This neck joins a culture flask's body to its screw cap. Distances in mm run along its axis from the outside of the body's front wall.

- Body: polystyrene, front wall 1.2 thick. The axis points 14° above the wall's normal. The wall has a round port, 19.4 at the outside, narrowing inward 15° a side, centred 0.3 below the axis. Inside, a ramp arrives 8.5 below the axis, its top end rising toward it at 42°; no step or crevice may hold liquid there.
- Cap: HDPE, with a round two-start right-hand thread, 22 x 3 and 1 deep, engaging from 9.3 to 18.3. Its stop bead, 19.2 across, lands at 20.8. Its sealing lip, 17.7 across at the edge, seals at 15.2 and needs 0.25 of squeeze on the diameter, built up over the last sixth of a turn.
- A 10 mm pipette passes freely.
- Closing torque 0.5 N m; 70% ethanol outside.
- 3 million a year.

To fuse with the body, the neck is the same polystyrene, injected straight onto the wall while that is still warm from its own mould. It fills the port, ends flush with the inside, and laps at least 0.2 mm onto the outer face. The port's bond is about 72 mm², so 0.5 N m shears it at only 0.7 MPa.

The bore does the sealing. It is 18 mm at the mouth, so the lip enters freely, then closes on a 7° cone to 17.45 mm where the lip's edge comes to rest. The 0.25 mm squeeze builds up over 0.125 / tan 7° = 1.0 mm, which is 60° of turn at a 6 mm lead. The cone runs 0.6 mm past the edge, and light draft takes the bore on to 17 mm at the root, where it meets the ramp.

Outside, the tube is 20 mm across, which leaves a 1 mm wall at the mouth. A band 22 mm across and 9 mm long carries the thread, and its ends are bevelled.

The part in CadQuery (millimetres):

```python
"""Neck, with z = 0 where its axis meets the outside of the front wall, and +y down, toward the body's floor. CANT and SILL_ANGLE are measured from that floor."""

from math import cos, radians, sin, tan
import cadquery as cq

WALL, DRAFT, INSIDE_R = 1.2, 1, 0.6
SILL_ANGLE = 55  # the ramp's top end rises into the bore without a step
CANT, NECK_L, NECK_D = 13, 20.8, 20
PORT_D, PORT_DROP, PORT_TAPER = 19.4, 0.3, 15
BORE_D, BORE_LEAD, BORE_DRAFT = 18, 0.5, 0.5  # at the mouth
SEAT_TAPER, SEAT_PAST = 7, 0.6  # the cone in the bore on which the cap's lip seals, and how far it runs past the lip's edge
THREAD_D, PITCH, STARTS, TURNS, THREAD_START = 22, 3, 2, 1.5, 2.5
CAP_H = 16.5
ROOF = 1.2
RING_DEPTH = 3
FOLD_T = 0.8
LIP_D = 17.7
LIP_L = 3.5
LIP_LEAD = 0.3
LIP_TIGHT = 0.25  # the lip's edge is this much larger than its seat in the bore, and presses on it with about 100 N
BEAD_H = 0.2
TILT = radians(CANT + DRAFT)  # between the neck's axis and the front wall's normal
FRONT = cq.Plane(origin=(0, 0, 0), xDir=(1, 0, 0), normal=(0, sin(TILT), cos(TILT)))
LEAD = STARTS * PITCH
THREAD_END = THREAD_START + TURNS * LEAD
ROOF_Z = CAP_H - ROOF
STOP_Z = ROOF_Z - BEAD_H
FOLD_Z = CAP_H - RING_DEPTH - FOLD_T
LIP_Z = FOLD_Z - LIP_L
SEAT_SLOPE = tan(radians(SEAT_TAPER))
SEAL_Z = NECK_L - STOP_Z + LIP_Z + LIP_LEAD  # along the neck, where the lip's edge seals
THROAT_R = (LIP_D - LIP_TIGHT) / 2 - SEAT_PAST * SEAT_SLOPE
ROOT_BORE_R = THROAT_R - (SEAL_Z + NECK_D / 4) * tan(radians(BORE_DRAFT))
SILL = (ROOT_BORE_R, -(WALL + ROOT_BORE_R * sin(TILT)) / cos(TILT))  # the bore's lowest point


def chamber():
    """The room for the culture, where it meets the neck: the front wall's inside and the ramp's top end."""
    y, z = SILL
    slope = radians(SILL_ANGLE - CANT)
    wall_top = (y - 2 * NECK_D * cos(TILT), z + 2 * NECK_D * sin(TILT))
    ramp_end = (y + NECK_D * sin(slope), z - NECK_D * cos(slope))
    return (
        cq.Workplane("YZ")
        .polyline([SILL, wall_top, ramp_end])
        .close()
        .extrude(NECK_D, both=True)
        .edges(cq.selectors.NearestToPointSelector((0, y, z)))
        .fillet(INSIDE_R)
    )


def port():
    """The tapered hole through the front wall, which the neck's root lines."""
    depth = 2 * WALL
    return cq.Solid.makeCone(
        PORT_D / 2,
        PORT_D / 2 - depth * tan(radians(PORT_TAPER)),
        depth,
        FRONT.toWorldCoords((0, PORT_DROP, 0)),
        FRONT.zDir * -1,
    )


def bore():
    """The way through the neck: a lead-in, the mouth, the cone for the cap's lip, then draft."""
    r, throat, end = BORE_D / 2, SEAL_Z - SEAT_PAST, -NECK_D / 4
    return (
        cq.Workplane("YZ")
        .polyline([
            (0, end), (ROOT_BORE_R, end), (THROAT_R, throat), (r, throat + (r - THROAT_R) / SEAT_SLOPE),
            (r, NECK_L - BORE_LEAD), (r + BORE_LEAD / 2, NECK_L), (0, NECK_L),
        ])
        .close()
        .revolve(360, (0, 0, 0), (0, 1, 0))
    )


root, crest, end = NECK_D / 2, THREAD_D / 2, -NECK_D / 4
low, high, flank = NECK_L - THREAD_END, NECK_L - THREAD_START, (crest - root) / 2
neck = (
    cq.Workplane("YZ")
    .polyline([
        (0, end), (root, end), (root, low - flank), (crest, low),
        (crest, high), (root, high + flank), (root, NECK_L), (0, NECK_L),
    ])
    .close()
    .revolve(360, (0, 0, 0), (0, 1, 0))
)
# The root lies on the front wall, fills the port, and ends flush with the chamber
behind_front = cq.Workplane(FRONT).rect(3 * NECK_D, 3 * NECK_D).extrude(-NECK_D)
neck = neck.cut(behind_front).union(cq.Workplane(obj=port()))
neck = neck.cut(chamber()).cut(bore())

result = neck
```
